This piece joins a drone's leg to its skid at the left front corner and, turned half round, at the right rear. That makes 40,000 a year.

Datum: where the leg's axis meets the skid's flat top. At the left front, the leg leans 10 degrees to the right and 8 degrees rearward as it rises. It is a 22.2 mm tube with a 1.2 mm wall; its square-cut end stops 6 mm up the axis, and it has a 5.1 mm cross hole, running fore and aft, 28 mm up. The skid is 25.4 mm wide and has 4.2 mm vertical holes 29 mm ahead of and behind the datum.

A hard landing presses 680 N up through the joint. Water that gets into the leg must not stand there.

The compound angle decides the process: machining it 40,000 times is dear, while a mould gives it free. PA6-GF30 is stiff and tough enough for landings.

The shoe is a socket on a flat sole. The sole is 4 mm thick, about as wide as the skid, and reaches past both skid holes, 29 mm each way. The socket rises to 42 mm on the leg's axis, with walls of about 3.5 to 4.3 mm, and its bore widens upward so that the core draws.

The tube's end stands on a ledge at 6 mm. Its whole ring of 79 mm² bears there, so 680 N makes about 8.6 MPa. Below the ledge a 19 mm hole runs on through the sole, so water leaves the leg's end. From there it can only seep out between sole and skid; whether that drains it well enough is to be tested.

The 5.1 mm cross hole and the two 4.2 mm sole holes are drilled afterwards, which saves slides in the tool.

The part in CadQuery (millimetres):

```python
"""Leg shoe B. Its origin is the datum; z runs up the leg, not plumb, so the sole lies aslant, and y points toward the aircraft's middle."""

import math
import cadquery as cq

DRAFT = 1.0  # mouldings
SPLAY_X, SPLAY_Y = 10, 8
LEG_D = 22.225
LEG_FROM = 6
LEG_BOLTS = (28, 408, 472)
SHOE_SCREW, SHOE_HEIGHT, SHOE_SOLE = 29, 42, 4
LEG_WAY = cq.Vector(-math.tan(math.radians(SPLAY_X)), -math.tan(math.radians(SPLAY_Y)), 1).normalized()


def tan(degrees):
    return math.tan(math.radians(degrees))


def peg(d, z0, z1, draft=0):
    """A boss, pin or hole of diameter d at z0, narrowing by the draft toward z1."""
    end = d / 2 - abs(z1 - z0) * tan(draft)
    return (
        cq.Workplane("XZ")
        .polyline([(0, z0), (d / 2, z0), (end, z1), (0, z1)])
        .close()
        .revolve(360, (0, 0, 0), (0, 1, 0))
    )


SHOE_D = LEG_D + 8
LEG_FRAME = cq.Plane(origin=(0, 0, 0), xDir=cq.Vector(-1, 0, 0).cross(LEG_WAY), normal=LEG_WAY)
SOLE = cq.Plane(LEG_FRAME.location.inverse)  # the skid's top, seen from the leg


def shoe_moulding():
    foot = cq.Sketch().rect(2 * (SHOE_SCREW + 8), 26).vertices().fillet(6)
    return (
        cq.Workplane("XY", origin=(0, 0, -12))
        .placeSketch(foot)
        .extrude(28, taper=DRAFT)
        .intersect(cq.Workplane(SOLE).workplane(offset=-20).circle(100).extrude(20 + SHOE_SOLE))
        .union(peg(SHOE_D, SHOE_HEIGHT, -10, draft=-0.6))
        .intersect(cq.Workplane(SOLE).circle(100).extrude(100))
        .cut(peg(LEG_D + 0.25, LEG_FROM, SHOE_HEIGHT, draft=-0.55))
        .cut(peg(LEG_D - 3, LEG_FROM, -10, draft=-DRAFT))
    )


def make_leg_shoe_a():
    bolt = cq.Workplane("YZ").center(0, LEG_BOLTS[0]).circle(5.1 / 2).extrude(20, both=True)
    screws = (
        cq.Workplane(SOLE)
        .workplane(offset=-1)
        .pushPoints([(0, SHOE_SCREW), (0, -SHOE_SCREW)])
        .circle(4.2 / 2)
        .extrude(7)
    )
    return shoe_moulding().cut(bolt).cut(screws)


piece = make_leg_shoe_a()

result = piece.mirror("YZ")
```
